A robot's left drive wheel hangs on a swinging gear case. Your part is the lid, and it also carries the outer pivot. Datum: wheel axis at (0, 0), z outward from the motor's mounting face, in mm.

- Gear case mouth at z = 14. Its outer edge is drawn round radii of 22.1, 17.2, 13.7 and 12.7 about (0, 0), (-24, 0), (-42, 0), (-56, 0); the wall is 1.5.
- 2.2 screws at (-26, ±19.5) and (17, 16.5).
- 2 mm gear pins at (-24, 0) and (-42, 0) end at z = 14.8. Gears on them reach z = 12.8.
- Axle bush, 9 outside and 6 long, at z = 10.9 to 16.9. The axle ends at 16.6.
- Pivot seat, bore 8.2, at (-56, 0), z = 19.0 to 22.6.

The bush takes up to 50 N, the pivot 40 N, through 28° of swing. Dust and hair are everywhere. 300,000 a year.

The lid fixes three things to each other: the pins' free ends, the axle's outer bush and the pivot. Glass-filled nylon, PA6-GF30, holds those positions under load and is good enough for a slow pivot. Injection moulding makes them all in one piece.

A 1.8 mm plate covers the case, and a lip 1 mm deep centres it inside the wall. Blind 2.05 mm holes steady the pins. The bush presses into an 8.94 mm bore in a 13 mm boss. The boss is closed outside by 1.4 mm, so hair can't reach the axle there.

The pivot is 8 mm across and 4 mm long, on an 11.5 mm shoulder that stops 0.4 mm short of the seat. A 3.6 mm core from inside thins the pivot's wall to 2.2 mm. Alone it would leave the shoulder's wall 4 mm thick, over twice the plate, which cools slowly and can hide voids. So the core widens to 7 mm from z = 14 to 16.4, which leaves about 2.2 mm there too. With 40 N at 2.2 mm from the shoulder, the hollow root sees about 2 MPa, so wear will decide its life, not strength.

CAD program (build123d, mm):

```python
"""Left arm cover."""

import math
from build123d import *

DRAFT = 0.6
PRESS = 0.06
SMALL_BOSS = 4.8
SMALL_CLEAR = 2.5
PINION_12 = (0.5, 12, 0.3)
FIRST_WHEEL, FIRST_PINION = (0.5, 44, -0.3), (0.6, 12, 0.3)
SECOND_WHEEL, SECOND_PINION = (0.6, 48, -0.3), (0.8, 12, 0.3)
FINAL_48 = (0.8, 48, -0.3)
CASE_WALL = 1.8
CASE_DEPTH = 14
STACK = 3.8
STACK_HEIGHT = 9
CASE_OUTER = CASE_DEPTH + CASE_WALL
PIN = 2
PIN_Z = 0.8
ARM_X = 137
TRUNNION_D = 8
BUSH = (6, 9, 6)
TRUNNION_END = 159.6


def polar(r, angle, at=(0, 0)):
    return (at[0] + r * math.cos(math.radians(angle)), at[1] + r * math.sin(math.radians(angle)))


def bearing_of(a, b):
    return math.degrees(math.atan2(b[1] - a[1], b[0] - a[0]))


def apart(a, b):
    """Centre distance of two gears."""
    return a[0] * ((a[1] + b[1]) / 2 + a[2] + b[2])


def case_radius(gear):
    return gear[0] * (gear[1] / 2 + 1 + gear[2]) + 0.7 + CASE_WALL


def train(pinion, final, angles):
    """Axes of final gear, second gear, first gear and motor."""
    second = polar(apart(final, SECOND_PINION), angles[0])
    first = polar(apart(SECOND_WHEEL, FIRST_PINION), angles[1], second)
    return [(0, 0), second, first, polar(apart(FIRST_WHEEL, pinion), angles[2], first)]


WHEEL_TRAIN = train(PINION_12, FINAL_48, (180, 180, 180))
ARM_PIVOT = WHEEL_TRAIN[3]
ARM_SCREWS = [(-26, 19.5), (-26, -19.5), (17, 16.5)]


def upward(shape):
    return [face if face.normal_at().Z > 0 else -face for face in shape.faces()]


def discs(points, d):
    with BuildSketch() as sketch:
        with Locations(*points):
            Circle(d / 2)
    return sketch.sketch


def disc(d, at=(0, 0)):
    return discs([at], d)


def hull(circles):
    """The outline of a band drawn round circles, each (centre, radius)."""
    order = []
    for angle in range(360):
        x, y = polar(1, angle + 0.3)
        outermost = max(circles, key=lambda c: c[0][0] * x + c[0][1] * y + c[1])
        if outermost not in order[-1:]:
            order.append(outermost)
    order = order[:-1] if order[0] == order[-1] else order
    pairs = list(zip(order, order[1:] + order[:1]))
    turns = [bearing_of(a, b) - math.degrees(math.acos((ra - rb) / math.dist(a, b))) for (a, ra), (b, rb) in pairs]
    with BuildSketch() as sketch:
        with BuildLine():
            for k, ((a, ra), (b, rb)) in enumerate(pairs):
                middle = turns[k - 1] + (turns[k] - turns[k - 1]) % 360 / 2
                ThreePointArc(polar(ra, turns[k - 1], a), polar(ra, middle, a), polar(ra, turns[k], a))
                Line(polar(ra, turns[k], a), polar(rb, turns[k], b))
        make_face()
    return Sketch(upward(sketch.sketch))


ADD = Mode.ADD
CUT = Mode.SUBTRACT
LOOSE = Mode.PRIVATE


def pad(sketch, z0, z1, draft=DRAFT, mode=ADD, plane=Plane.XY):
    """Extrudes a sketch from z0, where it has its size, to z1, narrowing by the draft."""
    body = extrude(upward(sketch), abs(z1 - z0), dir=(0, 0, 1), taper=draft, mode=LOOSE)
    body = plane.location * Pos(0, 0, z0) * (body if z1 > z0 else body.mirror(Plane.XY))
    if mode != LOOSE:
        add(body, mode=mode)
    return body


def plate(sketch, z0, z1, mode=ADD, plane=Plane.XY):
    return pad(sketch, z0, z1, 0, mode, plane)


def pocket(sketch, z0, z1, draft=DRAFT, plane=Plane.XY):
    return pad(sketch, z0, z1, draft, CUT, plane)


def holes(points, d, z0, z1, plane=Plane.XY):
    return plate(discs(points, d), z0, z1, CUT, plane)


def case_outline(axes, radii, grow=0):
    return hull([(at, r + grow) for at, r in zip(axes, radii)])


def case_radii(final):
    return [case_radius(final), case_radius(SECOND_WHEEL), case_radius(FIRST_WHEEL), 12.8]


def gear_cover(axes, radii, screws):
    """The lid of a gear case, with a lip that registers in the tub; used inside BuildPart."""
    plate(case_outline(axes, radii, -0.13) + discs(screws, SMALL_BOSS + 0.2), CASE_DEPTH, CASE_OUTER)
    lip = case_outline(axes, radii, -CASE_WALL) - case_outline(axes, radii, -CASE_WALL - 1.1) - discs(screws, SMALL_BOSS + 0.6)
    plate(lip + discs(axes[1:3], 5), STACK + STACK_HEIGHT + 0.2, CASE_DEPTH)
    holes(axes[1:3], PIN + 0.05, STACK + STACK_HEIGHT, PIN_Z + 14.1)
    holes(screws, SMALL_CLEAR, CASE_DEPTH, CASE_OUTER)


BUSH_Z = (-7, 10.9)  # the axle's inner and outer bush

with BuildPart() as cover:
    gear_cover(WHEEL_TRAIN, case_radii(FINAL_48), ARM_SCREWS)
    plate(disc(BUSH[1] + 4), BUSH_Z[1], BUSH_Z[1] + BUSH[2] + 1.4)
    holes([(0, 0)], BUSH[1] - PRESS, BUSH_Z[1], BUSH_Z[1] + BUSH[2])
    plate(disc(11.5, ARM_PIVOT), CASE_OUTER, 18.6)  # shoulder and outer pivot
    pad(disc(TRUNNION_D, ARM_PIVOT), 18.6, TRUNNION_END - ARM_X)
    pocket(disc(3.6, ARM_PIVOT), CASE_DEPTH, 20)
    pocket(disc(7, ARM_PIVOT), CASE_DEPTH, 16.4)  # keeps the shoulder's wall near the plate's

result = cover.part
```
